Six cables drop through a fixed plastic tube on a robot's slew axis, from a dry electrical housing into a boom that swings 90° each way. Something in the top of the tube has to close it and hold the cables.

What it must do:
- fit a straight bore of 34 mm, with at least 10 mm of depth to use;
- pass three cables of 7 mm and three of 8 mm, kept apart;
- grip them, so that the twist from the swinging boom stays below it and never reaches the plugs above;
- keep spray and damp from rising into the housing;
- stay elastic for years, outdoors.

The cables are threaded before their plugs are fitted. 150 a year.

Gripping and sealing both come from squeezed rubber, so this is a plain disc of EPDM, which keeps its spring outdoors. I cut it from 8 mm sheet; at 150 a year a mould would not pay.

The disc is 35 mm across, 1 mm more than the bore. Pushed in, it is squeezed all round, seals against the tube and presses inwards on the cables. The holes are exactly the cables' own sizes, 7 and 8 mm, so that squeeze becomes grip.

They lie evenly on a 22 mm circle. At 60° apart their centres are 11 mm from each other, which leaves 3 mm of rubber between two of the thick cables and 2.5 mm outside them. With the cables on a ring and none in the middle, all six are twisted alike when the boom swings.

There is no slit to leak, which is possible because the plugs go on afterwards.

The model, in CadQuery:

```python
"""Tube bung. Seals the tube and grips the cables, so that they twist only below it."""

from math import cos, radians, sin
import cadquery as cq

TUBE_D = 40
TUBE_CABLES = {name: (11 * cos(radians(a)), 11 * sin(radians(a)), d)
               for name, a, d in (("lift", 0, 7), ("pitch", 60, 7), ("encoder", 120, 7), ("phase 1", 180, 8), ("phase 2", 240, 8), ("phase 3", 300, 8))}

BUNG_T = 8

bung = cq.Workplane("XY").circle((TUBE_D - 5) / 2).extrude(BUNG_T)
for x, y, d in TUBE_CABLES.values():
    bung = bung.faces(">Z").workplane(origin=(0, 0, 0)).pushPoints([(x, y)]).hole(d)

result = bung
```
